A rover carries its probes on a rack of two parallel rails that stick out in front. Two cross bars tie these rails together. Please design the bar; we need two a year, and I'd like both to be the same.

From the middle of the bar:
- The rails run under it at 60 mm left and right. They are 20 mm wide and 20 high. One M5 bolt goes down through bar and rail at each crossing.
- On the front bar, an upright plate is screwed to the forward face by two M4 screws, 22 mm left and right, 10 mm above the rails' top. There is no access for nuts behind them.

A rod pulls at the plate, 135 mm above the screws, with about 80 N. The rack works outdoors and should be light.

I use 20 mm square tube with a 1.5 mm wall, in 6063-T6, sawn to 160 mm and drilled in a jig. This length covers both rails and runs 10 mm past them.

The rod pulls 135 + 10 = 145 mm above the rails' top, and tips the bar on them: 80 × 145 = 11,600 N mm, or 5,800 at each crossing. Over half the bar's width, 10 mm, that is 580 N in each M5 bolt. The bolts must therefore be tight, and a thin tube would cave in under them. So the upper wall is opened to 8.1 mm for a spacer sleeve, which stands on the lower wall and carries the bolt's pull across the tube. The lower wall has only a 5.5 mm hole.

The M4 screws have no room for loose nuts, so the forward face gets two 6 mm holes for blind rivet nuts. The holes are countersunk, and the plate lies flat over them. The rear bar has the same holes and leaves them empty.

The model, in FreeCAD:

```python
"""Rack bar."""

import FreeCAD as App
import Part
from FreeCAD import Vector

Y = Vector(0, 1, 0)
Z = Vector(0, 0, 1)
BOTH = (-1, 1)
CLEAR = {3: 3.4, 4: 4.5, 5: 5.5, 6: 6.6}  # ISO 273 clearance holes
TUBE, TUBE_WALL = 20, 1.5  # square tube: side and wall
CRUSH_SLEEVE = (5.2, 8, TUBE - TUBE_WALL)  # carries an M5 bolt's pull across a tube
RIVET_NUT = 6
RIVET_NUT_HEAD = 6.9


def rod(points, way, d, length):
    return [Part.makeCylinder(d / 2, length, p, way) for p in points]


def square_tube(half, wall=TUBE_WALL):
    bore = TUBE - 2 * wall
    outer = Part.makeBox(2 * half, TUBE, TUBE, Vector(-half, -TUBE / 2, -TUBE / 2))
    inner = Part.makeBox(2 * half, bore, bore, Vector(-half, -bore / 2, -bore / 2))
    return outer.cut(inner)


KEEL_Y = 60
RACK_Y = KEEL_Y


def on_face(xs, out):
    return [Vector(x, 0, 0) + out * (TUBE / 2) for x in xs]


def rivet_nut_seats(xs, out):
    """Holes in the wall that looks this way, sunk so that the nuts lie flush."""
    holes = rod(on_face(xs, out), -out, RIVET_NUT, TUBE_WALL)
    sinks = [
        Part.makeCone(RIVET_NUT_HEAD / 2, RIVET_NUT / 2, (RIVET_NUT_HEAD - RIVET_NUT) / 2, p, -out)
        for p in on_face(xs, out)
    ]
    return holes + sinks


def sleeved_holes(xs, out):
    """For M5 bolts: the sleeve passes the wall that looks this way, and stands on the other."""
    bolts = rod(on_face(xs, out), -out, CLEAR[5], TUBE)
    sleeves = rod(on_face(xs, out), -out, CRUSH_SLEEVE[1] + 0.1, TUBE_WALL)
    return bolts + sleeves


RACK_BAR_HALF = 80
UPRIGHT_SCREWS = 22


def make_rack_bar():
    bar = square_tube(RACK_BAR_HALF)
    for tool in sleeved_holes([s * RACK_Y for s in BOTH], Z):
        bar = bar.cut(tool)
    for tool in rivet_nut_seats([s * UPRIGHT_SCREWS for s in BOTH], Y):
        bar = bar.cut(tool)
    return bar.removeSplitter()


result = make_rack_bar()
Part.show(result)
```
